This part closes the right side of a conveyor that turns on a vehicle, covers its cables and carries a stop button that people strike, with hands resting on top at 100 N; 100 a year. From the turning axis and the conveyor's underside (x outward, y along the lane, z up, mm), the frame's foot has its lower face at z 1.5, reaches x 292 over 640 of length, and has M5 threads at x 278, y -260, 0 and 260; three upright tabs, outer faces at x 228, have M4 holes at z 311, y -300, 20 and 330. The button needs a 22.3 hole at x 290, y 305, a flush pull an upright opening of 80 x 20, and a safety edge 90 long and 25 thick sits on the far corner at z 126 with its lead going inside; the lane ends at y ±481, and nothing, that edge included, may pass a radius of 575.

At a hundred a year this is a sheet job: one blank of 1.5 mm DC01, laser-cut, bent and painted, with its edges broken before the paint because hands meet them.

The outer wall stands at x 340. Carried square to the lane's ends, its corners would sweep a radius of 589 mm, which is too much. From y ±335 the ends therefore taper in to x 268, which brings the corners to 551 mm, or 570 mm over the safety edge. The far taper also gives the safety edge a flat seat, with an 8 mm hole for its lead.

The top, at z 321, runs inward to a lip 17 mm deep that stands against the tabs and holds three M4 clinch nuts. The foot reaches under the frame to x 262 and takes three screws from below. Held along both edges, the thin sheet stays quiet, and lips 12 mm deep stiffen the top's ends beside the button.

The wall has the pull's opening at y 250 and a field of 75 vent slots. The lips are bent first, then tapers, foot and top.

The model, in build123d:

```python
"""Side housing right."""

import math
from build123d import *

CLEAR = {3: 3.4, 4: 4.5, 5: 5.5, 6: 6.6, 8: 9, 10: 11}  # ISO 273 clearance holes
CLINCH = {4: (5.4, 7.9, 2), 5: (6.4, 8.7, 2), 6: (8.7, 11, 4)}  # self-clinching nuts: hole, body, height
STOP_HOLE = 22.3
CONVEYOR_L = 962
FRAME_FOOT_L = 640
HOUSING_X, HOUSING_H, HOUSING_T, HOUSING_CORNER_Y, HOUSING_END_X = 340, 321, 1.5, 335, 268
HOUSING_TAPER = math.degrees(math.atan2(HOUSING_X - HOUSING_END_X, CONVEYOR_L / 2 - HOUSING_CORNER_Y))
HOUSING_LIP_X, HOUSING_LIP_H, HOUSING_END_LIP_H, HOUSING_FOOT_X = 228, 17, 12, 262
HOUSING_SCREW_X, HOUSING_SCREW_Y = 278, (-260, 0, 260)
HANGER_Y = (-300, 20, 330)
HANGER_SCREW_Z = 311
GRILLE_SLOT, GRILLE_PITCH, GRILLE_COUNT, GRILLE_Z = (28, 5), (36, 13), (13, 6), 95
PULL_L, PULL_W, PULL_Y, PULL_Z, PULL_LAP = 88, 28, 250, 216, 4
TOP_STOP_X, TOP_STOP_Y = 290, 305
DISPLAY_X = -281
DISPLAY_Y = 305
DISPLAY_SCREWS = (50, 90)
DISPLAY_HOLE = 34
END_SLOT_Z = 126
CORNER_BUMPER_AT = 47
CORNER_LEAD_HOLE = 8
SIDES = (-1, 1)


def sin(angle):
    return math.sin(math.radians(angle))


def cos(angle):
    return math.cos(math.radians(angle))


def tan(angle):
    return math.tan(math.radians(angle))


def grid_of(pitch, centre=(0, 0)):
    """The corners of a rectangle; two points if one pitch is 0."""
    return sorted({(centre[0] + i * pitch[0] / 2, centre[1] + j * pitch[1] / 2) for i in SIDES for j in SIDES})


def facing(origin, z_dir, x_dir=None):
    """A place whose z axis points along z_dir."""
    return Location(Plane(origin, x_dir or ((0, 1, 0) if abs(z_dir[0]) > 0.9 else (1, 0, 0)), z_dir))


def drill(diameter, points, plane=Plane.XY, depth=None):
    """Holes square to a plane: through all, or reaching depth to either side of it."""
    with Locations(*[plane.location * Pos(*p) for p in points]):
        Hole(diameter / 2, depth)


def flange(at, out, toward, width, thickness, length=0, angle=90, radius=None):
    """Bends the sheet's edge, whose middle lies at `at` on the inner face, and runs on for length. The radius is one thickness unless given."""
    at, out, toward, radius = Vector(at), Vector(out), Vector(toward), radius or thickness
    hinge = Axis(at + toward * radius, out.cross(toward))
    revolve(Face.make_rect(width, thickness, Plane(at - toward * thickness / 2, hinge.direction, out)), hinge, angle)
    out, toward = out * cos(angle) + toward * sin(angle), toward * cos(angle) - out * sin(angle)
    leg = Plane(hinge.position - toward * radius, out, -toward)
    if length:
        add(Solid.make_box(length, width, thickness, leg.shift_origin(leg.from_local_coords((0, -width / 2)))))


def far_corner(side):
    """The place of the safety edge on a housing's far taper: z points outward, y up."""
    return facing((side * (HOUSING_END_X + CORNER_BUMPER_AT * sin(HOUSING_TAPER)), CONVEYOR_L / 2 - CORNER_BUMPER_AT * cos(HOUSING_TAPER), END_SLOT_Z),
                  (side * cos(HOUSING_TAPER), sin(HOUSING_TAPER), 0), (-sin(HOUSING_TAPER), side * cos(HOUSING_TAPER), 0))


side = 1

t, end, taper = HOUSING_T, CONVEYOR_L / 2, HOUSING_TAPER
setback = 2 * t * tan(taper / 2)
half, inner, wall = HOUSING_CORNER_Y - setback, side * (HOUSING_X - t), Plane.YZ.offset(side * (HOUSING_X - t / 2))
lip_x, end_x = HOUSING_LIP_X + 2 * t, HOUSING_END_X + 2 * t * tan(taper)
top = Plane.XY.offset(HOUSING_H - t)
with BuildPart() as housing:
    with BuildSketch(wall):
        with Locations((0, HOUSING_H / 2)):
            Rectangle(2 * half, HOUSING_H - 4 * t)
        for row in range(GRILLE_COUNT[1]):
            with Locations((0, GRILLE_Z + (row - GRILLE_COUNT[1] // 2) * GRILLE_PITCH[1])), GridLocations(GRILLE_PITCH[0], 0, GRILLE_COUNT[0] - row % 2, 1):
                SlotOverall(*GRILLE_SLOT, mode=Mode.SUBTRACT)
        with Locations((side * PULL_Y, PULL_Z)):
            RectangleRounded(PULL_W - 2 * PULL_LAP, PULL_L - 2 * PULL_LAP, 3, mode=Mode.SUBTRACT)
    extrude(amount=t / 2, both=True)
    for s in SIDES:
        flange((inner, s * half, HOUSING_H / 2), (0, s, 0), (-side, 0, 0), HOUSING_H - 4 * t, t, (end - HOUSING_CORNER_Y) / cos(taper) - setback, taper)
    flange((inner, 0, 2 * t), (0, 0, -1), (-side, 0, 0), FRAME_FOOT_L, t, HOUSING_X - 2 * t - HOUSING_FOOT_X)
    flange((inner, 0, HOUSING_H - 2 * t), (0, 0, 1), (-side, 0, 0), 2 * (half - t), t)
    with BuildSketch(top):
        edge = [(HOUSING_X - 2 * t, half - t), (HOUSING_X - 3 * t, HOUSING_CORNER_Y + 3 * t / tan(taper)), (end_x, end - 2 * t), (lip_x, end - 2 * t)]
        Polygon(*[(side * x, y) for x, y in edge + [(x, -y) for x, y in edge[::-1]]][::side], align=None)
    extrude(amount=t)
    flange((side * lip_x, 0, HOUSING_H - t), (-side, 0, 0), (0, 0, -1), 2 * (end - 3 * t), t, HOUSING_LIP_H - 2 * t)
    for s in SIDES:
        flange((side * (lip_x + HOUSING_END_X - t) / 2, s * (end - 2 * t), HOUSING_H - t), (0, s, 0), (0, 0, -1), HOUSING_END_X - lip_x - 3 * t, t, HOUSING_END_LIP_H - 2 * t)
    drill(CLINCH[4][0], [(y, HANGER_SCREW_Z) for y in HANGER_Y], Plane.YZ.offset(side * HOUSING_LIP_X), t)
    drill(CLEAR[5], [(side * HOUSING_SCREW_X, y) for y in HOUSING_SCREW_Y], depth=t)
    drill(STOP_HOLE, [(side * TOP_STOP_X, side * TOP_STOP_Y)], top, t)
    drill(CORNER_LEAD_HOLE, [(0, 0)], Plane(far_corner(side)), 2 * t)
    if side < 0:
        drill(CLEAR[3], grid_of(DISPLAY_SCREWS, (DISPLAY_X, DISPLAY_Y)), top, t)
        drill(DISPLAY_HOLE, [(DISPLAY_X, DISPLAY_Y)], top, t)

result = housing.part
```
